A sprung arm in a claw crane's hoist senses when the cord goes slack. This post carries the arm's pivot away from a 2 mm steel plate. All distances are from the plate's inner face. The plate has a 4.5 mm hole for an M4 x 8 screw from its far side. The arm is 5 mm thick, with its near face at 26 mm, and swings 15° on a shoulder screw: shoulder 4 mm in diameter and 6 mm long, M3 thread 7 mm long. The arm's torsion spring, with a bore of 11.7 mm, surrounds the post between 17 and 22 mm. If the hoist jams, the cord can push the pivot sideways with up to 40 N. One goes in each machine, so 200 a year.

The post's length comes from the arm. The shoulder is 1 mm longer than the arm is thick, and I split that play evenly. The post then ends 0.5 mm before the arm, at 25.5 mm.

It is a plain 10 mm round of 6061-T6 aluminium, turned, faced and tapped from both ends. That diameter passes through the spring with 0.85 mm to spare all round, and gives the foot a broad seat on the plate.

The plate end has an M4 thread and the arm end an M3, both 9 mm deep. The screws enter by 6 and 7 mm, so neither bottoms, and 7.5 mm of solid metal remains between the holes.

At worst the foot bends under 40 x 28.5 = 1,140 N mm. With the M4 hole its section modulus is 96 mm³, which gives 12 MPa, so aluminium is ample.

The model, in CadQuery:

```python
"""Arm post."""

import cadquery as cq

CHEEK_Y = 38
CORD_Y = -4
PULLEY_PIN = (4, 6)
ARM_T = 5
ARM_Y = CORD_Y - PULLEY_PIN[1] / 2
ARM_POST_L = CHEEK_Y + ARM_Y - ARM_T - 0.5
PULLEY_POST_D = 10
POST_TAP = 9

result = (
    cq.Workplane("XY")
    .circle(PULLEY_POST_D / 2)
    .extrude(ARM_POST_L)
    .faces("<Z")
    .workplane()
    .hole(4, POST_TAP)  # M4
    .faces(">Z")
    .workplane()
    .hole(3, POST_TAP)  # M3
)
```
